The head of a small robot turns on a servo that hangs shaft down. This bracket holds the servo's horn still on top of the neck.

Datum: the pan axis, where it meets the neck's level top. x forward, y left, z up.

- The neck is a 21.3 mm pipe that slopes up forward at 45°. Its cut top starts at x = -1.6, and its right flank lies at y = -10.65.
- Two 3.5 mm bolts cross the neck at (x, z) = (-2.05, -15.6) and (-13.4, -26.9).
- The horn's two arms have screw holes at x = +9 and -9, for 2.2 mm screws from below.
- The servo's centre screw, with a 4 mm head, also goes in from below.
- Leads rise from the neck's mouth; leave it open ahead of x = 16.
- Push: 10 N backward, 26.5 mm above the datum.
- One needed a year.

The push wants to tip the head back, and behind x = -1.6 there is no neck to rest on. So the bracket must hold by both bolts. I make it an angle: a table on the neck's top and a leg down its right flank. A backward push then loads the leg in its own plane, where sheet is stiff.

Steel of 1.5 mm is enough. The strip between table and leg twists under 265 N mm, which gives about 25 MPa over its 14 mm width. Laser cutting and one bend on a 1.5 mm radius make the shape, and zinc keeps off rust.

The table is 26 x 14 mm and ends at x = 13, so the front of the neck's mouth stays open. It has two 2.4 mm holes for the arms and a 6 mm hole that passes the centre screw's head. The leg turns to follow the pipe's slope to the second bolt, 16 mm from the first. Its holes are 3.6 mm, because loose ones would let the head nod.

The part in build123d (millimetres):

```python
"""Angle plate. Its origin is on the pan axis, on the face that lies on the neck's mitre. Its leg runs on down the neck's side to the second bolt."""

from math import cos, radians, sin
from build123d import *

UP = (Align.CENTER, Align.CENTER, Align.MIN)
DOWN = (Align.CENTER, Align.CENTER, Align.MAX)
CLEAR_NO2 = 2.4
CROSS_BOLT_HOLE = 3.6
SERVO_W = 20
REAR_D = 68
REAR_Z = REAR_D / 2
BASE_Z, BASE_T = REAR_Z + SERVO_W / 2, 12.7
DECK = BASE_Z + BASE_T
NECK_D = 21.3
NECK_X, NECK_FOOT, NECK_R, NECK_BEND, NECK_TOP = 99, 17, 60, 45, 126
NECK_Z = DECK + NECK_D / 2
NECK_WAY = Vector(cos(radians(NECK_BEND)), 0, sin(radians(NECK_BEND)))
NECK_KNEE = Vector(NECK_X + NECK_FOOT + NECK_R * NECK_WAY.Z, 0, NECK_Z + NECK_R * (1 - NECK_WAY.X))
NECK_RISE = (NECK_TOP - NECK_KNEE.Z) / NECK_WAY.Z
NECK_MOUTH = NECK_KNEE + NECK_WAY * NECK_RISE
CROSS_BOLTS = [NECK_MOUTH - NECK_WAY * down for down in (22, 38)]  # two, so that a bump can't tip the head back
PAN_X = 186
PLATE_T, PLATE_R, PLATE_L, PLATE_W, PLATE_LEG_W, PLATE_HOLE, PLATE_CORNER = 1.5, 1.5, 26, 14, 14, 6, 3
LEG_HOLES = [(bolt.X - PAN_X, bolt.Z - NECK_TOP) for bolt in CROSS_BOLTS]
ARM_R = 9

inside, (leg_x, knee) = -NECK_D / 2, LEG_HOLES[0]
with BuildPart() as plate:
    with BuildSketch(Plane.YZ.offset(leg_x)) as section:
        Polygon((0, 0), (0, PLATE_T), (inside - PLATE_T, PLATE_T), (inside - PLATE_T, knee), (inside, knee), (inside, 0), align=None)
        fillet(section.vertices().sort_by_distance((inside, 0))[0], PLATE_R)
        fillet(section.vertices().sort_by_distance((inside - PLATE_T, PLATE_T))[0], PLATE_R + PLATE_T)
    extrude(amount=PLATE_LEG_W / 2, both=True)
    with BuildSketch(Plane.XZ.offset(-inside)):
        SlotCenterPoint((Vector(LEG_HOLES[0]) + Vector(LEG_HOLES[1])) / 2, LEG_HOLES[0], PLATE_LEG_W)
    extrude(amount=PLATE_T)
    with BuildSketch():
        RectangleRounded(PLATE_L, PLATE_W, PLATE_CORNER)
    extrude(amount=PLATE_T)
    Cylinder(PLATE_HOLE / 2, PLATE_T, align=UP, mode=Mode.SUBTRACT)
    with GridLocations(2 * ARM_R, 0, 2, 1):
        Cylinder(CLEAR_NO2 / 2, PLATE_T, align=UP, mode=Mode.SUBTRACT)
    with Locations(*[Plane((x, inside, z), z_dir=(0, 1, 0)) for x, z in LEG_HOLES]):
        Cylinder(CROSS_BOLT_HOLE / 2, PLATE_T, align=DOWN, mode=Mode.SUBTRACT)

result = plate.part
```
